The lower front cover of this indoor robot is also its bumper: it floats on rubber and must reach a wall before anything above it does. Heights are from the floor; y = 0 is the wheel axle, the robot faces -y, and x runs from its middle to its left.

- It meets the rear skirt at y = 0, where the half width is 201 mm at the foot (37 high) and 235 at the top.
- The body above reaches 214 mm ahead and 231 to each side.
- A 2 mm light strip is bonded on its upper edge; the strip's top is at 205.
- Three snap-in rangers, bezel 37.6 x 19.6 and 1.5 thick, body 33.6 x 15.6, look square out of the surface at height 142, x = 0 and ±153.
- A depth camera's three 8 mm lenses look straight ahead at height 184, x = -21, 2 and 21.
- M4 countersunk screws, 13 mm ahead of the seam, at heights 138 and 114 on both sides. They go square into steel tabs that lean in 9° toward the floor, with 3 mm rubber pads between, squeezed to 2.7.
- Knocks up to 160 N. 300 a year.

To touch first, the skirt reaches 224 mm ahead and 235 mm to each side, so it stands 10 mm and 4 mm proud of the body. It draws in toward the floor, to 191 mm ahead, which leaves room for toes.

It is vacuum formed from ABS, which takes knocks and needs only a one-sided mould. The wall is 4 mm after forming, so the sheet starts thicker: the curve alone stretches 470 mm of sheet to about 740, which asks for 4 x 740 / 470 = 6.3 mm, and the mould's ends ask for more. The former sets the gauge. From 4 mm sheet the wall would come out at 2.5 mm or less, and the 2.2 mm seats would all but cut through it. The flanks have 2.6° of draft from the seam. The upper edge is trimmed at 202.8 mm, to leave room for the strip and 0.2 mm of glue.

Each ranger gets a routed seat 2.2 mm deep round a 34 x 16 mm hole, so its bezel lies 0.7 mm below the surface at its middle. At the outer two the skirt curves away by 0.8 mm toward the bezel's ends, which stand 0.1 mm proud. A wall still doesn't strike them, for it meets the skirt's upper edge, which stands nearly 6 mm further out there. The wall is curved where the camera looks out, so a flat pad of 67 x 25 mm is routed there, with three 11 mm holes that leave 1.5 mm round each lens. Four countersunk holes keep the screw heads out of a wall's way.

The model, in build123d:

```python
"""Front skirt."""

import functools
import math
from collections import namedtuple
from build123d import *

WALL = 4  # formed ABS
DRAFT = 2.6  # of all four covers, at their seam
SEAM_TILT = 7  # the seam of the upper shells leans back
SEAM_GAP = 0.6
PAST_SEAM = 16  # how far a skin runs on behind its seam, as trim
SKIRT_Z, BAND_Z, SHELL_Z = 37, 205, 224  # the skirt's lower edge; the light strip's top; the lower edge of the body above
Skin = namedtuple("Skin", "rows side tilt")
FRONT_SKIRT = Skin((
    (20, 188, 177, 2.15), (37, 201, 191, 2.15), (60, 213, 204, 2.2), (90, 222, 213, 2.25), (135, 231, 220, 2.3),
    (170, 234, 223, 2.35), (205, 235, 224, 2.4), (222, 235, 224, 2.4)), -1, 0)
REAR_SKIRT = Skin((
    (20, 188, 267, 2.85), (37, 201, 270, 2.8), (60, 213, 273, 2.7), (90, 222, 276, 2.55), (135, 231, 279, 2.4),
    (170, 234, 280, 2.35), (205, 235, 280, 2.35), (222, 235, 280, 2.35)), 1, 0)  # fuller at the foot, round the rear casters
SEAM = Plane((0, 0, SHELL_Z), (1, 0, 0), (0, -math.cos(math.radians(SEAM_TILT)), math.sin(math.radians(SEAM_TILT))))


def row_at(rows, share):
    """The row at that share of the way up, on a smooth curve through the given rows."""
    run = [0]
    for low, high in zip(rows, rows[1:]):
        run.append(run[-1] + math.dist(low[:2], high[:2]))
    rates = [[(b - a) / (end - start) for a, b in zip(low, high)] for low, high, start, end in zip(rows, rows[1:], run, run[1:])]
    slopes = [rates[0]]
    for k in range(1, len(rows) - 1):
        weight = (run[k + 1] - run[k]) / (run[k + 1] - run[k - 1])
        slopes.append([a * weight + b * (1 - weight) for a, b in zip(rates[k - 1], rates[k])])
    slopes.append(rates[-1])
    k = min(max(sum(start <= share * run[-1] for start in run) - 1, 0), len(rows) - 2)
    step = run[k + 1] - run[k]
    t = (share * run[-1] - run[k]) / step
    return [(1 + 2 * t) * (1 - t) ** 2 * a + t * (1 - t) ** 2 * step * p + t * t * (3 - 2 * t) * b + t * t * (t - 1) * step * q
            for a, b, p, q in zip(rows[k], rows[k + 1], slopes[k], slopes[k + 1])]


def crown(skin, share):
    """How much of the draft falls upright: none on a skirt."""
    return share ** 8 if skin.tilt else 0


def skin_point(skin, share, turn):
    """A point of the outer skin; turn runs from 0 at the seam on +x to 180 at the seam on -x."""
    z, half, reach, fullness = row_at(skin.rows, share)
    across, out = math.cos(math.radians(turn)), math.sin(math.radians(turn))
    radius = (abs(across) ** fullness + abs(out) ** fullness) ** (-1 / fullness)
    y = reach * radius * out
    lean = y * math.tan(math.radians(DRAFT))
    seam = (z - SHELL_Z) * math.tan(math.radians(skin.tilt))
    return Vector((half - lean) * radius * across, seam + skin.side * y, z - lean * crown(skin, share))


def skin_normal(skin, share, turn):
    point = skin_point(skin, share, turn)
    along, up = skin_point(skin, share, turn + 0.01) - point, skin_point(skin, share + 0.0001, turn) - point
    return along.normalized().cross(up.normalized()).normalized() * skin.side


def bisect(rising, low, high):
    for _ in range(30):
        middle = (low + high) / 2
        low, high = (low, middle) if rising(middle) > 0 else (middle, high)
    return low


def on_skin(skin, x, z):
    """The plane that touches the skin at that place: its x is level, its z points out."""
    share = bisect(lambda s: row_at(skin.rows, s)[0] - z, 0, 1)
    turn = bisect(lambda t: x - skin_point(skin, share, t).X, 0, 180)
    normal = skin_normal(skin, share, turn)
    return Plane(skin_point(skin, share, turn), Vector(0, 0, 1).cross(normal), normal)


@functools.cache
def skin_body(skin, depth=0):
    """The half body that lies that deep under the skin, lofted through level sections."""
    levels, spots = (48 if skin.tilt else 14), 28
    sections = []
    for level in range(levels + 1):
        places = [(level / levels, 180 * k / spots) for k in range(spots + 1)]
        points = [skin_point(skin, *place) - skin_normal(skin, *place) * depth for place in places]
        flare = PAST_SEAM * math.tan(math.radians(DRAFT))
        rise = flare * crown(skin, level / levels)
        if level in (0, levels):
            points = [Vector(p.X, p.Y, points[0].Z - rise * abs(p.Y - points[0].Y) / PAST_SEAM) for p in points]
        corners = [points[-1], points[-1] + (-flare, -skin.side * PAST_SEAM, rise), points[0] + (flare, -skin.side * PAST_SEAM, rise), points[0]]
        sections.append(Wire([Edge.make_spline(points, parameters=list(range(spots + 1))), *map(Edge.make_line, corners, corners[1:])]))
    return Solid.make_loft(sections)


def cover(skin, outside, inside, low, high=None):
    """The wall between two bodies, trimmed at its seam and at its level edges."""
    seam = SEAM if skin.tilt else Plane.XZ
    cuts = [(seam.offset(-skin.side * SEAM_GAP / 2), Keep.TOP if skin.side < 0 else Keep.BOTTOM), (Plane.XY.offset(low), Keep.TOP)]
    cuts += [(Plane.XY.offset(high), Keep.BOTTOM)] if high else []
    walls, ends = [], []
    for body in (outside, inside):
        for plane, keep in cuts:
            body = body.split(plane, keep=keep)
        flats = body.faces().filter_by(GeomType.PLANE)
        ends.append([min(flats, key=lambda face: abs(plane.to_local_coords(face.center()).Z)) for plane, _ in cuts])
        walls += [face for face in body.faces() if face not in ends[-1]]
    rims = [rim for outer, inner in zip(*ends) for rim in (outer - inner).faces()]
    return Solid(Shell(walls + rims)).fix()


RANGER, RANGER_X, RANGER_Z = (38, 20), 153, 142
RANGER_HOLE, RANGER_SEAT = (34, 16), 2.2  # behind the bezel
LENS_PAD, LENS_PAD_Y, LENS_Z = (67, 25), -221.5, 184
LENS_X, LENS_D = (-21, 2, 21), 11
BOND = 0.2
CLEAR = {3: 3.4, 4: 4.5, 5: 5.5, 6: 6.6}  # ISO 273 clearance holes
SINK = {4: 9.4, 6: 13.6}  # countersinks for ISO 10642 heads
SHEET_T = 2
DECK_Z = 184
MOUNT_L = 25
LIP_T = 2
SKIRT_TOP = BAND_Z - LIP_T - BOND
PAD_T = 3
PAD_SQUEEZE = 0.3
PAD_HOLES = 26
SKIRT_TAB_Z, SKIRT_TAB_TAPER, SKIRT_BRACKET_T = (140, 116), 9, 3
SKIRT_BRACKET_Z = DECK_Z - MOUNT_L - SKIRT_BRACKET_T
FLANKS = [Rot(0, 0, 0), Rot(0, 0, 180)]  # left and right; also rear and front


def bore(place, diameter, depth, sink=0, above=3):
    """A hole along the place's -z in the piece in hand, countersunk if asked."""
    mouth = [(sink / 2 + above, above), (diameter / 2, (diameter - sink) / 2)] if sink else [(diameter / 2, above)]
    section = Face(Wire.make_polygon([(r, 0, z) for r, z in [(0, above), *mouth, (diameter / 2, -depth), (0, -depth)]]))
    add(place * Solid.revolve(section, 360, Axis.Z), mode=Mode.SUBTRACT)


def skin_bore(place, diameter, sink):
    """A countersunk hole through a cover; its cone is a spline."""
    depth = (sink - diameter) / 2
    cone = Solid.make_cone(diameter / 2 - 0.5, sink / 2 + 2, depth + 2.5, Plane.XY.offset(-depth - 0.5))
    add(place * cone.transform_geometry(Matrix()), mode=Mode.SUBTRACT)
    bore(place, diameter, 2 * WALL)


def after_bend(start, angle, thickness):
    """The plane of a flange's inner face. start lies on the sheet's inner face: x along the bend, y off the edge, z into the fold."""
    fold = start.location * Pos(0, 0, thickness) * Rot(angle, 0, 0) * Pos(0, 0, -thickness)
    return Plane(fold)


def flank_x(skin, z):
    """Half the body's width at a cover screw, beside the seam."""
    share = bisect(lambda s: row_at(skin.rows, s)[0] - z, 0, 1)
    seam = skin_point(skin, share, 0).Y
    return skin_point(skin, share, bisect(lambda t: abs(skin_point(skin, share, t).Y - seam) - PAD_HOLES / 2, 0, 90)).X


def tab_x(front, rear, z):
    """Where a tab's outer face lies, under the cover and its squeezed pad."""
    return round((flank_x(front, z) + flank_x(rear, z)) / 2 - WALL - PAD_T + PAD_SQUEEZE, 1)


def skirt_tab():
    """The start of the bend of a skirt bracket; its web's underside is z = 0."""
    start = Plane((0, 0, 0), (0, 1, 0), (0, 0, -1))
    screw = after_bend(start, 90 + SKIRT_TAB_TAPER, SKIRT_BRACKET_T).from_local_coords((0, SKIRT_TAB_DOWN[0], -SKIRT_BRACKET_T))
    return Plane((tab_x(FRONT_SKIRT, REAR_SKIRT, SKIRT_BRACKET_Z + screw.Z) - screw.X, 0, 0), start.x_dir, start.z_dir)


def pad_place(flange, down, thickness=SHEET_T):
    """On the tab's outer face, with z pointing out."""
    return flange.location * Pos(0, down, -thickness) * Rot(0, 180, 0)


def cover_screws(pads, skin):
    """The heads of one cover's screws: in line with the pads' holes, level with the skin."""
    heads = []
    for pad in pads:
        hole = max((pad * Pos(x, 0, 0) for x in (-PAD_HOLES / 2, PAD_HOLES / 2)), key=lambda place: skin.side * place.position.Y)
        heads.append(hole * Pos(0, 0, round(flank_x(skin, hole.position.Z) - abs(hole.position.X), 1)))
    return heads


SKIRT_TAB_DOWN = [SKIRT_BRACKET_Z - SKIRT_BRACKET_T - z for z in SKIRT_TAB_Z]
SKIRT_PADS = [flank * Pos(0, 0, SKIRT_BRACKET_Z) * pad_place(after_bend(skirt_tab(), 90 + SKIRT_TAB_TAPER, SKIRT_BRACKET_T), down, SKIRT_BRACKET_T)
              for flank in FLANKS for down in SKIRT_TAB_DOWN]
FRONT_RANGERS = [on_skin(FRONT_SKIRT, x, RANGER_Z) for x in (RANGER_X, 0, -RANGER_X)]
LENS_FACE = Plane((0, LENS_PAD_Y, LENS_Z), (1, 0, 0), (0, -1, 0))


def skirt_half(skin, rangers):
    with BuildPart() as skirt:
        add(cover(skin, skin_body(skin), skin_body(skin, WALL), SKIRT_Z, SKIRT_TOP))
        with BuildSketch(*[plane.offset(-RANGER_SEAT) for plane in rangers]):
            SlotOverall(*RANGER)
        extrude(amount=WALL, mode=Mode.SUBTRACT)
        with BuildSketch(*rangers):
            SlotOverall(*RANGER_HOLE)
        extrude(amount=3 * WALL, both=True, mode=Mode.SUBTRACT)
        for head in cover_screws(SKIRT_PADS, skin):
            skin_bore(head, CLEAR[4], SINK[4])
    return skirt.part


with BuildPart() as skirt:
    add(skirt_half(FRONT_SKIRT, FRONT_RANGERS))
    with BuildSketch(LENS_FACE):
        SlotOverall(*LENS_PAD)
    extrude(amount=WALL, mode=Mode.SUBTRACT)
    for x in LENS_X:
        bore(LENS_FACE.location * Pos(x, 0), LENS_D, 2 * WALL)

result = skirt.part
```
